- Holds 30 L of crop spray in a drone and lifts out upward by hand; 2,000 a year.
- Datum: middle of the bay, level with the rails' tops; y rearward, z up.
- It rests on two rails, inner faces at x ±158. Guides narrow the bay to x ±150.5 and y ±106.
- One more guide, 16 mm wide, reaches in to y 98.5 at x 45. The tank must fit one way round only.
- Latch bolts come in from both sides at y 0: tips at x ±139.5, undersides at z -77.
- Above the rails y ±119 is free, save that the front frame stands up to z 5 at y -117.5; below, z -355.
- Filler neck: 104 mm mouth, leaning 30° toward -x. Outlet neck: 31 mm mouth, low, facing forward; with cap and valve it is 62 mm long and must pass y -117.
- Crews must see the level.

The bay is narrow below the rails and free above, so the tank is a deep well under a wide shoulder. The well is 296 x 208 mm, which leaves 2 to 2.5 mm to the guides, and the shoulder, 464 x 232 mm, rests on the rails. Filled to the low edge of the filler neck, 148 mm above the rails, the tank holds about 31.4 L: 17.3 in the well and 14.1 in the shoulder. So 30 L leaves 1.4 L for foam, some 17 mm of height. With shoulder and neck 16 mm lower it would hold only about 29.8 L, and a full load would run over.

HDPE resists the chemicals and lets the level show through, against moulded ticks. Rotation moulding makes so deep a hollow piece in one, with a simple mould that suits 2,000 a year. The wall is 3 mm. Corners are rounded so that the powder covers them evenly. The well hangs from the corner under the shoulder, so this has a radius of 5 mm; at 1 mm the wall would be thin there. Along the rails 10 mm is free for it. At front and back only 2 mm is free, so there the shoulder's underside slopes up toward its edge, 1 in 3, and lifts the corner above the rails' tops. This costs about 0.1 L, and leaves the tank 145 mm of each rail to rest on.

Two flutes, 9 mm deep, stiffen the well's back. The odd guide runs in one of them; turned round, the tank meets it with a plain wall and won't go in. A ledge in each side lies 1 mm under the latch bolts.

The outlet sits in a niche at the foot of the front wall, beside a sump 12 mm deeper than the floor. Nothing hangs below, and the valve clears the bay when the tank is lifted by the grips under its ends.

The model, in build123d:

```python
"""Tank."""

from collections import namedtuple
from functools import cache
from math import radians, tan
from build123d import *

RAIL_H = 60
LATCH_AXIS = 11
LATCH_BOLT = 12
TANK_WALL = 3
TANK_TOP, TANK_L, TANK_W, WELL_L, WELL_W, WELL_CORNER, WELL_DEPTH, SUMP_DEPTH = 154, 464, 232, 296, 208, 26, 303, 315
WELL_ROOT = 5  # radius of the corner from which the well hangs under the shoulder
FLUTE_X, FLUTE_W, FLUTE_DEPTH = 45, 24, 9  # two flutes stiffen the well's back; a guide runs in one, so that the tank enters one way only
CATCH_Z, CATCH_DEPTH = -RAIL_H - LATCH_AXIS - LATCH_BOLT / 2 - 1, 12  # the ledge in each side of the well that a bolt lies over
TICK_DEPTH, SHOULDER_TICKS, WELL_TICKS = 1, range(30, 90, 20), range(-270, -90, 30)
NECK_AT = (-207, 0, 176)
NECK_TILT = 30
NECK_D = 120
NECK_H = 26.5
NECK_BORE = 104
OUTLET_Y = -48
OUTLET_Z = -286
NICHE_W = 72
OUTLET_H = 21
OUTLET_BORE = 31
Drilled = namedtuple("Drilled", "at along d depth tap blind lead", defaults=(False, False, 0))
COARSE = {2.5: 0.45, 3: 0.5, 4: 0.7, 5: 0.8, 6: 1.0}
UP, DOWN = (0, 0, 1), (0, 0, -1)
HANGING = (Align.CENTER, Align.CENTER, Align.MAX)


def slope(angle):
    return tan(radians(angle))


def both_sides(points):
    return [(side * p[0], *p[1:]) for p in points for side in (1, -1)]


def spot(place, *point):
    return (place * Pos(*point)).position


def way(place, *direction):
    return (spot(place, *direction) - place.position).normalized()


def outline(points, plane=Plane.XY, corner=0):
    face = Face(Wire.make_polygon(points))
    face = face if face.normal_at().Z > 0 else Face(Wire.make_polygon(points[::-1]))
    return plane * (face.fillet_2d(corner, face.vertices()) if corner else face)


def slab(length, width, corner, at=(0, 0, 0), plane=Plane.XY):
    with BuildSketch(mode=Mode.PRIVATE) as sketch:
        RectangleRounded(length, width, corner)
    return plane * (Pos(*at) * sketch.face())


def revolved(points, plane=Plane.XY):
    """A (radius, height) outline revolved about the plane's normal."""
    return plane * Solid.revolve(outline(points, Plane.XZ), 360, Axis.Z)


def pair(pitch, y=0, z=0):
    return both_sides([(pitch / 2, y, z)])


def drill(holes):
    bores = []
    for hole in holes:
        r = hole.d / 2
        points = [(0, 0), (r + hole.lead, 0), *([(r, hole.lead)] if hole.lead else []), (r, hole.depth)]
        if hole.blind:
            r, floor = r - COARSE[hole.d] / 2, hole.depth + 3 * COARSE[hole.d]
            points += [(r, hole.depth), (r, floor), (0, floor + 0.6 * r)]
        else:
            points += [(0, hole.depth)]
        bores.append(revolved(points, Plane(hole.at, z_dir=hole.along)))
    add(bores, mode=Mode.SUBTRACT)


def wall(a, b, lean=0.0):
    """The face over the line a to b of a plan that runs anticlockwise, leaning in at the top."""
    out = Vector(b[1] - a[1], a[0] - b[0]).normalized()
    return Plane((*a, 0), z_dir=(out.X, out.Y, slope(lean)))


def faceted(faces, inset=0.0):
    """The solid behind all of these faces and their mirror images in x."""
    solid = Solid.make_box(1200, 1200, 1200, Plane((-600, -600, -600)))
    for face in faces:
        for side in (1, -1) if abs(face.z_dir.X) > 1e-6 else (1,):
            at, out = face.origin - face.z_dir * inset, face.z_dir
            solid = solid.split(Plane((side * at.X, at.Y, at.Z), z_dir=(side * out.X, out.Y, out.Z)), Keep.BOTTOM)
    return solid


def rounded(faces, radius, inset=0.0):
    """The same with every edge rounded."""
    return faceted(faces, radius).offset_3d(None, radius - inset, kind=Kind.ARC)


def level(z, up=1):
    return Plane((0, 0, z), z_dir=(0, 0, up))


NECK = Pos(NECK_AT) * Rot(0, -NECK_TILT, 0)
OUTLET = Pos(0, OUTLET_Y - OUTLET_H, OUTLET_Z) * Rot(90, 0, 0)
NECK_SEAT, OUTLET_SEAT = NECK * Pos(0, 0, -NECK_H), OUTLET * Pos(0, 0, -OUTLET_H)


@cache
def tank_skin(inset):
    """The tank's outside, or with inset its inside: a wide shoulder on a deep well."""
    x, y = TANK_L / 2, TANK_W / 2
    shoulder = faceted([level(TANK_TOP), level(0, -1), wall((x, -y), (x, y)), wall((0, -y), (x, -y)), wall((x, y), (0, y)),
                        wall((x - 36, -y), (x, 30 - y)), wall((x, y - 30), (x - 36, y)),
                        Plane((0, -y, TANK_TOP - 20), z_dir=(0, -2, 3)), Plane((0, y, TANK_TOP - 20), z_dir=(0, 2, 3)),
                        Plane((x, 0, TANK_TOP - 28), z_dir=(slope(NECK_TILT), 0, 1)), Plane((x, 0, 14), z_dir=(1, 0, -2)),
                        # at front and back the underside slopes up, so that the well's upper corner clears the bay's edges
                        Plane((0, -y, 14), z_dir=(0, -1, -3)), Plane((0, y, 14), z_dir=(0, 1, -3))], inset)
    # a scoop in the front bevel, and a finger grip under each end
    scoop = rounded([Plane((0, -y, TANK_TOP - 42), z_dir=(0, 1, -1)), Plane((82, -y, TANK_TOP - 42), z_dir=(2, 1, -1)), level(200), wall((0, -200), (1, -200))], 8, -inset)
    grip = Solid.extrude_taper(slab(104 + 2 * inset, 100 + 2 * inset, 24 + inset, (0, x + 22, -10)), (0, 0, 37 + inset), 12)
    grip = grip.fillet(5 + inset, grip.edges().group_by(Axis.Z)[-1])
    # the outlet lies in a niche at the foot of the front wall, so that nothing hangs under the tank or catches as it lifts out
    niche = rounded([Plane((0, OUTLET_Y, 0), z_dir=(0, 1, 0)), Plane((NICHE_W / 2, OUTLET_Y, 0), z_dir=(8, 1, 0)), Plane((0, OUTLET_Y, OUTLET_Z + 30), z_dir=(0, 4, 3)),
                     level(-400, -1), wall((0, -200), (1, -200))], 8, -inset)
    hollows = [scoop, niche, Rot(0, 0, 90) * grip, Rot(0, 0, -90) * grip]
    back, side = WELL_W / 2, WELL_L / 2
    flute = [(-FLUTE_W / 2, back - FLUTE_DEPTH), (FLUTE_W / 2, back - FLUTE_DEPTH), (FLUTE_W, back + 12), (-FLUTE_W, back + 12)]
    catch = [(side + 12, CATCH_Z), (side + 12, CATCH_Z + 34), (side - CATCH_DEPTH, CATCH_Z + 12), (side - CATCH_DEPTH, CATCH_Z)]
    # the flutes' corners are wide enough for the well's upper corner to run round them
    flute, catch = (Face(outline(points, corner=r).outer_wire().offset_2d(inset)) if inset else outline(points, corner=r) for points, r in ((flute, WELL_ROOT + 2), (catch, 3)))
    with BuildPart() as tank:
        well = lambda z: slab(WELL_L - 2 * inset, WELL_W - 2 * inset, WELL_CORNER - inset, (0, 0, z))
        loft([well(20), well(inset - WELL_DEPTH), slab(120, 80, 20, (0, 0, inset - SUMP_DEPTH))], ruled=True)
        fillet(tank.edges().filter_by_position(Axis.Z, inset - WELL_DEPTH - 0.1, inset - WELL_DEPTH + 0.1), 14 - inset)
        extrude([Pos(at) * flute for at in pair(2 * FLUTE_X)], SUMP_DEPTH + 10, both=True, mode=Mode.SUBTRACT)
        fillet([edge for edge in tank.edges(Select.NEW) if edge.center().Z < 0], 5 - inset)
        extrude([Rot(90, turn, 0) * catch for turn in (0, 180)], WELL_W, both=True, mode=Mode.SUBTRACT)
        fillet(tank.edges(Select.NEW), 5 - inset)
        add(shoulder.fillet(9 - inset, shoulder.edges()))
        add(hollows, mode=Mode.SUBTRACT)
        fillet([e for e in tank.edges(Select.NEW) if abs(e.center().X) > WELL_L / 2 or e.center().Z < -100], 5 - inset)
        fillet([e for e in tank.edges().filter_by_position(Axis.Z, inset - 0.1, inset + 12) if abs(e.center().X) < WELL_L / 2 + 0.5 - inset and abs(e.center().Y) < WELL_W / 2 + 0.5 - inset], WELL_ROOT + inset)
        for place, d, depth in ((NECK_SEAT, NECK_D + 4, 62), (Pos(90, 0, TANK_TOP + 10), 46, 20)):
            with BuildPart(Plane(place).offset(-inset)) as neck:
                Cylinder(d / 2 - inset, depth, align=HANGING)
                fillet(neck.edges().sort_by(Axis(place.position, way(place, *UP)))[-1], 4 - inset)
            fillet(tank.edges(Select.NEW), 1 + inset)
        # level ticks on the corner by the filler, and down the well; the melt heaps up behind them
        corner = wall((-x, 30 - y), (36 - x, -y)).z_dir
        marks = [((f * 36 - x, 30 * (1 - f) - y, z), corner) for f in (0.3, 0.7) for z in SHOULDER_TICKS]
        marks += [((WELL_CORNER + 8 - side, -back, z), Vector(0, -1, 0)) for z in WELL_TICKS]
        ticks = [slab(12 + inset, 5 + inset, 2.2, (0, 0, 0.2 - inset), Plane(at, out.cross(Vector(UP)), out)) for at, out in marks]
        extrude(ticks, -TICK_DEPTH - 0.2 - inset / 10, taper=45, mode=Mode.SUBTRACT)
    return tank.part


TANK_MOUTHS = [Drilled(p.position, way(p, *DOWN), d, TANK_WALL + 1) for p, d in ((NECK_SEAT, NECK_BORE), (OUTLET_SEAT, OUTLET_BORE))]

with BuildPart() as tank:
    add(tank_skin(0))
    add(tank_skin(TANK_WALL), mode=Mode.SUBTRACT)
    drill(TANK_MOUTHS)

result = tank.part
```
